Under each corner bracket of a vibration table hangs an aluminium lug that takes a locking pin. The lug needs a stiffener to the bracket's underside.

- Datum: the corner between underside and lug. The lug hangs down 130 mm, and the stiffener is to run out from it at 45 degrees in plan.
- The bracket, also aluminium, reaches 134 mm out along that line. Two M12 threads, which hold screws from above, come through its underside 30 mm out, their centres 16 mm to either side of the line.
- A fixed block stands below, from 107 mm outward. Its top is 70 mm under the bracket, and in a hard stop the corner can come down by 28 mm.
- While the table is locked, people may push it with 500 N across the lug, 108 mm below the bracket.
- In use the corner shakes at up to 200 Hz and must not buzz.
- Forty a year.

A plain rectangle of this depth would strike the fixed block, so the gusset is a tapered plate. It runs 126 mm along the bracket and the full 130 mm down the lug, and ends in a toe 14 mm wide. Where the block begins, the sloping edge is only about 22 mm below the bracket. That leaves 48 mm of air, or 20 mm with the corner right down.

It is 20 mm of aluminium 6061, which welds to both neighbours. The heel is cut square, so at 45 degrees one edge touches the lug and the other stands 14 mm off. This open V takes the weld without any bevel. At the outer end, 8 mm of bracket remain for the weld to run round.

The bracket's two M12 threads leave no room for a weld beside them: their edges are 10 mm off the middle line, right at the gusset's faces, and a full-length seam would run into them. So the seam on each side is left out from 20 to 40 mm from the heel, which keeps it 4 mm clear of the thread, and a tap is run through both holes after welding. The model below is the bare plate, and gives this gap in a comment. The 106 mm of seam left on each side are ample for the push of 500 N at 108 mm, or 54 N m: even if the two seams took it all as a pair of forces 20 mm apart, each would bear 2.7 kN. In a 5 mm fillet that is about 7 MPa, where welded 6061 yields at 80 or more.

Laser cutting gives the finished outline. Nothing is bolted, so no joint can work loose and buzz.

The model, in OpenSCAD:

```openscad
// Bracket gusset.

$fn = 96;

BLOCK_AT = [838, -510];
TABLE_W = 635;
BRACKET_Z = 720;
LUG_T = 20;
LUG_OUTLINE = [[652, 590], [700, 590], [715, BRACKET_Z], [625, BRACKET_Z], [625, 670], [652, 662]];
GUSSET_T = 20;
GUSSET_OUT = -108;
GUSSET_TIP = 14;
GUIDE_ANGLE = 45;

GUSSET_IN = (BLOCK_AT[1] + TABLE_W / 2 + LUG_T) / sin(GUIDE_ANGLE) + GUSSET_T / 2;  // its heel touches the lug

drop = LUG_OUTLINE[0][1] - BRACKET_Z;

// Welded to the bracket along both sides of its upper edge, but not from x = 20 to 40: the bracket's M12 threads come through there
module gusset() {
    linear_extrude(height = GUSSET_T)
        polygon([[0, 0], [0, drop], [GUSSET_TIP, drop], [GUSSET_OUT - GUSSET_IN, 0]]);
}

gusset();
```
